The last step of a tool change on a prosthetic wrist is to tighten an M8 screw by about two turns with the fingers of one hand, often wet or gloved, to 0.8 N m. This part is the grip for that screw: the screw ends in a knurl 8 mm across and 8 mm long, which starts 36 mm from the wrist's axis when tight, over a round housing of 35 mm radius with a low rib reaching 35.6 mm close by. It must never slip on the knurl or snag clothing more than it has to, and the workshop needs 40 a year.

Wet fingers slip on a round knob, so this one has three wings of 16 mm radius with hollows between them. At 0.8 N m two fingertips on the wings' flanks, about 13 mm from the screw's axis, push with about 31 N each.

It is a PA12 powder print with the wings in the plane of the layers, so finger force doesn't pull the layers apart. Printed holes vary too much for a press fit; the hole is printed undersize and milled to 7.9 mm, 0.1 mm under the knurl.

A hub, 18 mm across and 7 mm high, leaves 5 mm of nylon round most of the knurl, since the wings' own waist would leave only 3 mm. The knob is 10 mm thick, just enough to close the blind hole with a 2 mm top, so it stands no higher than 46 mm off the axis. Tips and top edges are rounded against snagging.

CAD program (OpenSCAD, mm):

```openscad
// Clamp knob. z = 0 is its foot, 36 mm from the wrist's axis when tight, and Z points away from that axis.
//
// With stock = 0 it is the finished knob; with 0.4 it is the model that is printed, before its hole is milled to size.

$fn = 96;

KNOB_WINGS = 3;
KNOB_R = 16;
KNOB_WAIST = 7;
KNOB_HOLLOW_R = 24;
KNOB_T = 10;
KNOB_CORNER = 2;
KNOB_EDGE = 1;
KNOB_HUB_D = 18;
KNOB_HUB_L = 7;
KNURL_D = 8;
KNURL_L = 8;
KNURL_GRIP = 0.1;  // the knob's hole is milled to size
LEAD_IN = 0.5;
stock = 0;
eps = 0.01;

// The triangle between the knob's axis, a hollow's centre and a corner's centre
hollow_at = KNOB_WAIST + KNOB_HOLLOW_R;
corner_at = KNOB_R - KNOB_CORNER;
reach = KNOB_HOLLOW_R + KNOB_CORNER;
half_pitch = 180 / KNOB_WINGS;
tip = half_pitch - acos((corner_at^2 + hollow_at^2 - reach^2) / (2 * corner_at * hollow_at));
sweep = acos((hollow_at^2 + reach^2 - corner_at^2) / (2 * hollow_at * reach));

function polar(r, a) = r * [cos(a), sin(a)];

// An arc without its last point, which is the first of the next arc
function arc(centre, r, from, to) =
    let (n = ceil(abs(to - from) * $fn / 360))
    [for (i = [0 : n - 1]) centre + polar(r, from + (to - from) * i / n)];

// The outline of the wings, moved inwards by inset
function wings(inset) = [
    for (i = [0 : KNOB_WINGS - 1])
        let (
            wing = i * 2 * half_pitch,
            hollow = wing + half_pitch,
            next = wing + 2 * half_pitch
        )
        each concat(
            arc([0, 0], KNOB_R - inset, wing - tip, wing + tip),
            arc(polar(corner_at, wing + tip), KNOB_CORNER - inset, wing + tip, hollow + sweep),
            arc(polar(hollow_at, hollow), KNOB_HOLLOW_R + inset, hollow + 180 + sweep, hollow + 180 - sweep),
            arc(polar(corner_at, next - tip), KNOB_CORNER - inset, hollow - sweep, next - tip)
        )
];

// The wings with their top edge rounded
module winged_body() {
    steps = ceil($fn / 4);
    layers = concat(
        [[0, 0]],
        [for (i = [0 : steps])
            let (a = 90 * i / steps)
            [KNOB_EDGE * (1 - cos(a)), KNOB_T - KNOB_EDGE * (1 - sin(a))]]
    );
    n = len(wings(0));
    last = len(layers) - 1;

    polyhedron(
        points = [for (l = layers) for (p = wings(l[0])) [p[0], p[1], l[1]]],
        faces = concat(
            [[for (i = [0 : n - 1]) i]],
            [for (j = [0 : last - 1]) for (i = [0 : n - 1])
                let (k = (i + 1) % n)
                [j * n + i, (j + 1) * n + i, (j + 1) * n + k, j * n + k]],
            [[for (i = [n - 1 : -1 : 0]) last * n + i]]
        ),
        convexity = 6
    );
}

module knurl_hole() {
    sink_r = KNURL_D / 2 + LEAD_IN;
    translate([0, 0, -eps]) {
        cylinder(r = (KNURL_D - KNURL_GRIP) / 2 - stock, h = KNURL_L - stock + eps);
        cylinder(r1 = sink_r + eps, r2 = 0, h = sink_r + eps);
    }
}

difference() {
    union() {
        winged_body();
        cylinder(d = KNOB_HUB_D, h = KNOB_HUB_L);
    }
    knurl_hole();
}
```
